- Job: one of two parallel feet under the welded steel stand of a robot.
- Datum: middle of the foot's length and width, at floor level.
- Two legs, 120 mm square with 8 mm walls, stand 80 mm above the floor at 390 mm either way along the foot, 5 mm outboard of its centreline. They are welded all round.
- Cross tubes, 120 wide and 80 high, butt against the inner side at ±315 mm. Floor strips, 80 × 20, butt there at ±420 mm and take the floor anchors.
- Flat caps close both ends.
- Load per leg: up to 40 kN down or 25 kN up, reversing as the robot swings.
- Room along the floor: 1,050 mm.
- Indoors, dusty, painted after welding.
- 800 a year.

The foot must carry two legs and give flat sides to the tubes and strips. A length of rectangular hollow section, 160 × 80 mm in S235, does both with two saw cuts, though its sides are flat only from 15 to 65 mm above the floor. The top and bottom walls of the tubes and the lowest 15 mm of the strips face its round corners; there the weld must be laid into the groove, as a plain fillet does not reach across.

The leg's walls do not stand over the foot's side walls. On the inboard side they land 15 mm inside them, so the load bends the top wall. I therefore take a 10 mm wall. The outside corner radius is 15 mm, which leaves 130 mm of flat; the leg's outer face comes exactly to its edge, so the leg stands on flat steel and its outer weld runs into the start of the curve.

At 920 mm the foot runs 10 mm past each leg, enough for the end weld, and finishes flush with the floor strips.

The part in CadQuery (millimetres):

```python
"""Foot. Its length runs along z and its height along y; the origin is the middle of the section, 40 mm above the floor."""

import cadquery as cq

FOOT = (160, 80)
FOOT_LENGTH = 920
FOOT_WALL, FOOT_CORNER = 10, 15      # hot-finished and thick, as the legs stand on its top wall


def rounded_bar(width, height, length, corner):
    return cq.Workplane("XY").box(width, height, length).edges("|Z").fillet(corner)


def sawn_tube(width, height, wall, length, corner=None):
    corner = corner or 2 * wall
    bore = rounded_bar(width - 2 * wall, height - 2 * wall, length, corner - wall)
    return rounded_bar(width, height, length, corner).cut(bore)


result = sawn_tube(*FOOT, FOOT_WALL, FOOT_LENGTH, FOOT_CORNER)
```
